Small free rollers carry the nose and tail of a pool-floor robot, three to a robot and 90,000 a year. Each turns on a fixed 4 mm stainless pin whose axis is 18 mm above the floor at the nose, in a slot 11.5 mm wide at the pin, which is open above into the hollow base and ends 19.7 mm behind the axis. At the tail the pin sits in a fork with a slot of the same width, whose roof is 20 mm above the axis. It turns at up to about 150 rpm in water that carries sand, is pushed sideways over the floor when the robot turns, and takes up to 85 N if the full robot is lowered onto one roller at the nose.

The pin's height sets the radius at 18 mm, which leaves 1.7 mm to the slot's rear end at the nose and 2 mm under the fork's roof at the tail. Acetal runs on stainless steel with only water between them, so the roller is its own bearing, with a 4.3 mm bore. Over the hub's 10.5 mm length the worst load gives 85 / (4 x 10.5) = 2 MPa.

The hub stands 0.4 mm proud of the rim on each side. Only its small faces can rub on the slot, where 0.5 mm is left on each side for sand to pass. The tread is rounded across its width, so it slides sideways without an edge digging into a liner.

Between hub and rim there is a 2 mm web, which keeps the sections even and saves a thick lump that would sink. The shape is the same on both sides, so it is moulded with the parting in its middle and fits either way round.

CAD program (FreeCAD, mm):

```python
"""Roller. Its axis is z, which lies level in the robot, and z = 0 is the middle of its width."""

import FreeCAD as App
import Part
from FreeCAD import Vector

ROLLER_R = 18
ROLLER_W = 10.5

half = ROLLER_W / 2
upper = [
    Vector(ROLLER_R - 2.6, 0, half - 0.4),
    Vector(ROLLER_R - 3.3, 0, half - 0.4),
    Vector(ROLLER_R - 3.5, 0, 1),
    Vector(4.6, 0, 1),
    Vector(4.2, 0, half),
    Vector(2.15, 0, half),
]
lower = [Vector(p.x, 0, -p.z) for p in reversed(upper)]
outline = Part.makePolygon(upper + lower)
tread = Part.Arc(lower[-1], Vector(ROLLER_R, 0, 0), upper[0]).toShape()
profile = Part.Face(Part.Wire(outline.Edges + [tread]))
roller = profile.revolve(Vector(0, 0, 0), Vector(0, 0, 1), 360)

result = roller
Part.show(result)
```
